This plate is the floor of a small quadcopter. Datum: craft centre on the plate's upper face, y rearward.

- Four 5 mm thick arms lie on it along the diagonals, with M3 screws from below at radii 11.5 and 32.
- M3 button heads, 5.7 across and 1.65 high, hang from the arms at (±15.25, ±15.25).
- Eight posts stand on M3 screws at x ±12.25, y -61.5, -27.5, 29 and 85.5.
- The nose takes M3 screws at (±11.5, -81).
- A video transmitter that needs air sits on a 20 mm M2 square at y 51.
- A receiver 22 wide at y 71.5, and a 10 mm capacitor lying across at y -38.5 (x -15.5 to 4.5), are tied down.
- The ground is 4.5 mm below the datum. Screw heads under the plate must clear it.
- The front four posts press down with 16 N in all, centred at y -47.5.
- Each arm is pulled up with 14 N at radius 120. A second plate clamps it from above.
- 150 a year.

The ground sets the thickness. Of the 4.5 mm available, screw heads take 1.65, so 2.85 mm is the most the plate can have. I use 2.5 mm.

Phenolic laminate is light and insulates under the wiring. The foremost posts take 16 x 20 / 34 = 9.4 N. At the capacitor's rear tie slot that gives 9.4 x 28.8 / (25.5 x 2.5² / 6) = 10 MPa, low for this laminate. At full thrust the arms pull the plate's middle with about 2 x 14 x 85 / 7 = 340 N, or 4 MPa.

The outline is a 31 mm spine with four lobes that run out under the arms past their outer screws. Holes of 6.2 mm let the hanging heads drop in, so they locate the arms and can be reached from below. A 12 x 24 mm slot feeds air to the transmitter. Pairs of 2.6 mm slots take the ties for receiver and capacitor.

It is routed from sheet in one flat profile, which needs no tooling at this volume.

The part in build123d (millimetres):

```python
"""Bottom plate. z = 0 is its underside; the brief's datum, on the upper face, is at z = 2.5."""

import math
from build123d import *

BOTTOM_T = 2.5
M2_CLEAR, M3_CLEAR = 2.2, 3.2
HEAD_CLEAR = 6.2  # round an M3 button head
ARMS = {"rear left": 45, "rear right": 135, "front right": 225, "front left": 315}
STACK = 30.5  # standard flight stack pattern
STACK_R = STACK / math.sqrt(2)
ARM_SCREW_R = 32
ROOT_SCREW_R = 11.5
WAIST, LOBE, SPINE = 20, 30, 15.5
ROOT_W = 13
STANDOFF_X = 12.25
STANDOFF_Y = (-61.5, -27.5, 29, 85.5)
STANDOFFS = [(side * STANDOFF_X, y) for y in STANDOFF_Y for side in (1, -1)]
CHIN_X, CHIN_Y = 11.5, -81
CHIN_SCREWS = [(side * CHIN_X, CHIN_Y) for side in (1, -1)]
LOBE_START = WAIST - ROOT_W / math.sqrt(2)
LOBE_CORNER = LOBE - ROOT_W / math.sqrt(2)
CROSS = [(WAIST, LOBE_START, 8), (LOBE, LOBE_CORNER, 5), (LOBE, LOBE, 5), (LOBE_CORNER, LOBE, 5), (LOBE_START, WAIST, 8)]
BOTTOM_FRONT = [(SPINE, -85.5, 3), (SPINE, -63, 2), (18, -60, 2), (18, -47.5, 1.5), (SPINE, -45, 2), (SPINE, -LOBE, 2)]
BOTTOM_REAR = [(SPINE, LOBE, 2), (SPINE, 64, 2), (18, 67, 2), (18, 74, 2), (SPINE, 77, 2), (SPINE, 95.5, 1.5)]
CENTRE_HOLE, VENT = 8, (12, 24)
TIE_SLOT = (2.6, 4.5)
VTX_Y = 51
VTX_HOLES = 20
RX_Y, RX = 71.5, (22, 11, 4)
CAP_Y, CAP_D, CAP_X = -38.5, 10, (-15.5, 4.5)


def rounded(corners):
    """A face through corners (x, y) or (x, y, radius)."""
    area = sum(a[0] * b[1] - b[0] * a[1] for a, b in zip(corners, corners[1:] + corners[:1]))
    with BuildSketch() as shape:
        Polygon(*[c[:2] for c in (corners if area > 0 else corners[::-1])], align=None)
        for x, y, *radius in corners:
            if radius and radius[0]:
                fillet(shape.vertices().sort_by_distance((x, y, 0))[0], radius[0])
    return shape.sketch


def both_sides(half):
    return half + [(-x, *rest) for x, *rest in reversed(half)]


def turned(corners, angle):
    c, s = math.cos(math.radians(angle)), math.sin(math.radians(angle))
    return [(x * c - y * s, x * s + y * c, *rest) for x, y, *rest in corners]


def on_arms(radius):
    return [turned([(radius, 0)], angle)[0] for angle in ARMS.values()]


def square(pitch, y=0):
    return [(i * pitch / 2, y + j * pitch / 2) for i in (1, -1) for j in (1, -1)]


BOTTOM_HOLES = {M3_CLEAR: STANDOFFS + CHIN_SCREWS + on_arms(ARM_SCREW_R) + on_arms(ROOT_SCREW_R), M2_CLEAR: square(VTX_HOLES, VTX_Y)}

front = [(x, -y, r) for x, y, r in reversed(CROSS[:3])]
with BuildPart() as plate:
    with BuildSketch():
        add(rounded(both_sides(BOTTOM_FRONT + front + CROSS[:3] + BOTTOM_REAR)))
        for d, places in BOTTOM_HOLES.items():
            with Locations(*places):
                Circle(d / 2, mode=Mode.SUBTRACT)
        Circle(CENTRE_HOLE / 2, mode=Mode.SUBTRACT)
        with Locations(*on_arms(STACK_R)):  # the stack screws' heads locate the arms on it
            Circle(HEAD_CLEAR / 2, mode=Mode.SUBTRACT)
        with Locations((0, VTX_Y)):  # air to the video transmitter
            SlotOverall(VENT[1], VENT[0], 90, mode=Mode.SUBTRACT)
        with Locations(*[(side * (RX[0] + TIE_SLOT[0] - 1) / 2, RX_Y) for side in (1, -1)]):  # the receiver's tie
            SlotOverall(TIE_SLOT[1] + 1, TIE_SLOT[0], 90, mode=Mode.SUBTRACT)
        with Locations(*[(sum(CAP_X) / 2, CAP_Y + side * (CAP_D + TIE_SLOT[0] - 1) / 2) for side in (1, -1)]):  # the capacitor's tie
            SlotOverall(TIE_SLOT[1] + 1, TIE_SLOT[0], mode=Mode.SUBTRACT)
    extrude(amount=BOTTOM_T)

result = plate.part
```
